The gantry of our flatbed laser cutter runs on two guide rails, one above each side girder. Design the seat between girder and rail.

Datum: the girder's top face and the rail's centre line.

- Girder: welded steel tube, 3146 mm long, part of a frame that is stress-relieved after welding.
- Rail: 3130 mm long, 23 mm wide, underside 29 mm above the girder. It has 52 holes at 60 mm pitch for M6 x 25 screws, whose heads bear 13 mm above its underside. It needs a straight edge to be pushed against.
- Guide blocks: 48 mm wide, passing 5.5 mm above the rail's underside.
- Room: 30 mm from the centre line towards the bed, 34 mm outwards, where the saddle passes.

At worst one side carries the whole gantry, 239 kg. Cut parts must be right within 0.2 mm, so the rails have to run parallel within 0.02 mm. 160 a year.

Accuracy decides this part: 239 x 9.81 = 2.3 kN is little for a steel bar that lies on a girder. Welding pulls a frame out of true by far more than 0.02 mm, so the seat is finished last.

Each pad is S235 flat bar, 3140 x 40 mm, welded to its girder with stock on top. After stress relief both pads are milled and tapped with the whole frame, to 29 mm high.

Beside the rail I leave a ledge 4 mm high and 8.5 mm wide. The rail is pushed against it, and the guide blocks still pass 1.5 mm above it.

The screws reach 25 - 13 = 12 mm into the pad, twice their diameter. The 52 threads are 16 mm deep, with 13 mm of solid bar under them. A width of 40 mm leaves 10 mm to the bed's side and 14 mm to the saddle.

The part in build123d (millimetres):

```python
"""Rail pad. x runs along the rail's centre line; z = 0 is the rail's seat, 29 above the girder's top face."""

from build123d import *

BASE_L = 3150
FRAME_TOP = 665
GUIDES = {
    15: dict(w=15, h=15, waist=11, screw=4, hole=4.5, head=7.5, sink=5.3, top=28, gap=4.3, wide=34, long=61.4, steel=39.4, along=26, across=26, deep=5, port=4, drop=8),
    20: dict(w=20, h=17.5, waist=14.6, screw=5, hole=6, head=9.5, sink=8.5, top=30, gap=4.6, wide=44, long=77.5, steel=50.5, along=36, across=32, deep=6, port=6, drop=6),
    25: dict(w=23, h=22, waist=16.6, screw=6, hole=7, head=11, sink=9, top=40, gap=5.5, wide=48, long=84, steel=58, along=35, across=35, deep=8, port=6, drop=10),
}
RAIL_PITCH = 60
Y_RAIL_Z = 694
Y_RAIL_L = BASE_L - 20
PAD_W = 40
DATUM_H = 4
DOWN = (0, 0, -1)
LOW, HIGH = (Align.CENTER, Align.CENTER, Align.MIN), (Align.CENTER, Align.CENTER, Align.MAX)
CUT = Mode.SUBTRACT


def about(size, middle=0):
    return middle - size / 2, middle + size / 2


def facing(point, way, x=None):
    """A place whose z axis points along way."""
    return Plane(point, x_dir=x, z_dir=way).location


def slab(xs, ys, zs, mode=Mode.ADD):
    with Locations((sum(xs) / 2, sum(ys) / 2, sum(zs) / 2)):
        Box(abs(xs[1] - xs[0]), abs(ys[1] - ys[0]), abs(zs[1] - zs[0]), mode=mode)


def drill(points, d, depth, way=DOWN, mode=CUT):
    with Locations(*[facing(p, way) for p in points]):
        Cylinder(d / 2, depth, align=LOW, mode=mode)


def rail_holes(length):
    count = int((length - 16) // RAIL_PITCH) + 1
    return [(k - (count - 1) / 2) * RAIL_PITCH for k in range(count)]


with BuildPart() as part:
    Box(Y_RAIL_L + 10, PAD_W, Y_RAIL_Z - FRAME_TOP, align=HIGH)
    slab(about(Y_RAIL_L + 10), (GUIDES[25]["w"] / 2, PAD_W / 2), (0, DATUM_H))  # the rail's datum edge
    drill([(x, 0, 0) for x in rail_holes(Y_RAIL_L)], 6, 16)  # rail bed 25

result = part.part
```
